Two of these hang from a camera dome's turntable and carry its tilting ball between them; 100 a year, one drawing for both sides. Measured up from the tilt axis: a flanged bearing, 24 mm outside, sits on the axis; the turntable takes three M3 screws at 141.5 mm, 22 mm apart. One leg carries a NEMA 17 motor at 98.8 mm, which must slide to tighten its belt. The other takes an M5 x 0.5 sensor at 32 mm and an M3 stop screw at 48 mm. Both take M3 cover screws at 86 mm, 25 mm either side, and camera leads cross near 72 mm. Belt pull is about 28 N. The cover leaves 51 mm on each side of the centreline round the lower leg; the bell round the upper part narrows to 42 mm at the leg's top, 147 mm up.

A 28 N belt pull asks little of a plate, so I laser-cut the leg flat from 3 mm 5052. Both legs carry every hole, which gives one part number and no left-hand version.

The upper part is 62 mm wide, about 10 mm more than the motor on each side, and leaves 11 mm on each side to the bell at the top. The motor's pilot and screw holes are slotted 1.5 mm along the leg to tension the belt. Below the motor the leg tapers to a 16 mm radius round the axis, which leaves a 4 mm ring round the bearing's press seat. A laser can't hold that fit, so it cuts the seat 1 mm small, and the hole is then bored to 24 M7. The bearing's flange stops against the outer face. A 14 mm hole at the waist, 72 mm up, lets the leads through. The sensor, stop and cover holes are threaded directly in the sheet. The three top holes are countersunk, so those heads lie flush.

CAD program (CadQuery, mm):

```python
"""Pan leg. Both legs are alike: one carries the tilt motor, and the other the tilt's stop screw and home sensor; y is the height, with the tilt axis at y = -244."""

import math
import cadquery as cq

SIDES = (-1, 1)
CLEAR = {2: 2.4, 3: 3.4, 4: 4.5, 5: 5.5, 6: 6.6}  # clearance holes, ISO 273 medium
BEARINGS = {"6000": (10, 15.1, 26, 8), "6001": (12, 17.1, 28, 8), "6802": (15, 17.9, 24, 5), "6805": (25, 28.8, 37, 7)}  # bore, inner ring, outside, width
PRESS = 0.01  # bearing seats are M7, and their shafts j6
TILT_Z = -244
TILT_MAGNET = (32, 80)
TILT_BELT = 140
SMALL_TEETH = 16
LARGE_TEETH = 64
FRAME_T = 3
LEG_W = 62
LEG_WAIST_Z = -172
LEG_END_R = 16
LEG_TOP = -97
LEG_SCREWS = [(x, LEG_TOP - 5.5) for x in (-22, 0, 22)]
TAB_AT = (25, -158)
STOP_R = 48
STEPPER_HOLES = 31
STEPPER_PILOT = 22


def belt_centres(pitch, teeth, small, large):
    """The distance between two pulleys under a belt of so many teeth."""
    r1, r2, centres = small * pitch / (2 * math.pi), large * pitch / (2 * math.pi), teeth * pitch / 2
    for _ in range(20):
        lean = math.asin((r2 - r1) / centres)
        centres = (teeth * pitch - r1 * (math.pi - 2 * lean) - r2 * (math.pi + 2 * lean)) / (2 * math.cos(lean))
    return centres


TILT_MOTOR_Z = TILT_Z + belt_centres(2, TILT_BELT, SMALL_TEETH, LARGE_TEETH)


def bearing_seat(size):
    """Diameter and depth."""
    return BEARINGS[size][2] - PRESS, BEARINGS[size][3]


def sunk_head(d):
    """ISO 10642 countersink."""
    return round(2.24 * d + 0.1, 1)


def stepper_cutout():
    """Pilot and screw slots for a NEMA 17, which slides along x to tighten its belt."""
    return (
        cq.Workplane("XY")
        .slot2D(1.5 + STEPPER_PILOT + 0.3, STEPPER_PILOT + 0.3)
        .rarray(STEPPER_HOLES, STEPPER_HOLES, 2, 2)
        .slot2D(1.5 + CLEAR[3], CLEAR[3])
        .extrude(FRAME_T)
    )


def pan_leg_blank():
    return (
        cq.Workplane("XY")
        .polyline([(-LEG_W / 2, LEG_TOP), (LEG_W / 2, LEG_TOP), (LEG_W / 2, LEG_WAIST_Z), (LEG_END_R, TILT_Z), (-LEG_END_R, TILT_Z), (-LEG_W / 2, LEG_WAIST_Z)])
        .close()
        .extrude(FRAME_T)
        .edges("|Z")
        .edges(">Y")
        .fillet(3)
        .union(cq.Workplane("XY").center(0, TILT_Z).circle(LEG_END_R).extrude(FRAME_T))
        .cut(stepper_cutout().rotate((0, 0, 0), (0, 0, 1), 90).translate((0, TILT_MOTOR_Z, 0)))
        .cut(cq.Workplane("XY").center(0, LEG_WAIST_Z).circle(7).extrude(FRAME_T))  # the leads of zoom block and tilt sensor
    )


LEG_M3 = [(side * TAB_AT[0], TAB_AT[1]) for side in SIDES] + [(0, TILT_Z + STOP_R)]

leg = (
    pan_leg_blank()
    .faces(">Z")
    .workplane(origin=(0, 0, 0))
    .pushPoints([(0, TILT_Z)])
    .hole(bearing_seat("6802")[0])
    .pushPoints([(0, TILT_Z + TILT_MAGNET[0])])
    .hole(5)
    .pushPoints(LEG_M3)
    .hole(3)
    .pushPoints(LEG_SCREWS)
    .cskHole(CLEAR[3], sunk_head(3), 90)
)

result = leg
```
